Rain that runs off the flat roof of an outdoor cabinet must fall in front of its door and not into the gap above it. The shield is fixed to the cabinet's upright front face, which is 914 wide and meets the roof in a bend of outer radius 5; measured from that face and from the roof's top, the shut door is 868 wide, its top edge lies 23 down and its outer face 25 out, and it swings open about its left edge, so nothing may hang into its path. We need 300 a year, fit for permanent weather.

The shield has to reach past the door, yet stay above it while it swings. A folded strip of 2.5 mm mild steel does both, and it can be welded to the cabinet and powder-coated with it.

A leg reaches 17 down the front face for the weld and ends 6 above the door's top edge. The roof's bend and the strip's own fold, both rounded to 5, leave a groove 10 wide and 5 deep where the water crosses. The weld must run along this groove unbroken for the full 892; through any gap in it, water would creep down behind the leg and into the gap above the door. From there the strip runs flat to 29, level with the roof, then slopes down at 14 degrees for another 30. Its nose ends 58 out, 33 in front of the door, so drops fall clear of the door's face. The nose's underside is about 10 below the roof, which leaves 13 over the door.

At 892 wide it covers the door by 12 at each side and stays within the cabinet's width. Two folds and no holes keep it cheap.

CAD program (OpenSCAD, mm):

```openscad
// Drip shield.

$fn = 96;

SHEET_T = 2.5;
SHIELD_W = 892;
SHIELD_FLAT = 29;
SHIELD_SLOPE = 30;
SHIELD_ANGLE = 14;
SHIELD_LEG = 17;

half = SHEET_T / 2;
out = SHIELD_SLOPE * cos(SHIELD_ANGLE);
drop = SHIELD_SLOPE * sin(SHIELD_ANGLE);

function polar(r, angle) = r * [cos(angle), sin(angle)];

// One face of the folded sheet, at the distance d to the left of its middle line.
function face(t, r, line, d) =
    let (
        last = len(line) - 1,
        ways = [for (i = [0 : last - 1])
            let (v = line[i + 1] - line[i]) atan2(v[1], v[0])]
    )
    [
        line[0] + polar(d, ways[0] + 90),
        for (i = [1 : last - 1])
            let (
                before = ways[i - 1],
                bend = ways[i] - before,
                turn = sign(bend),
                centre = line[i] + turn * polar((r + t / 2) / cos(bend / 2), before + bend / 2 + 90),
                steps = ceil(abs(bend) * $fn / 360)
            )
            for (k = [0 : steps])
                centre - turn * polar(r + t / 2 - turn * d, before + 90 + bend * k / steps),
        line[last] + polar(d, ways[last - 1] + 90)
    ];

// The section of a sheet of thickness t, folded along its middle line to the inside radius r.
module folded(t, r, line) {
    left = face(t, r, line, t / 2);
    right = face(t, r, line, -t / 2);
    polygon(concat(right, [for (i = [len(left) - 1 : -1 : 0]) left[i]]));
}

module shield() {
    rotate([90, 0, 0])
        linear_extrude(height = SHIELD_W, center = true)
            folded(SHEET_T, SHEET_T, [
                [half, -SHIELD_LEG],
                [half, -half],
                [SHIELD_FLAT, -half],
                [SHIELD_FLAT + out, -half - drop]
            ]);
}

shield();
```
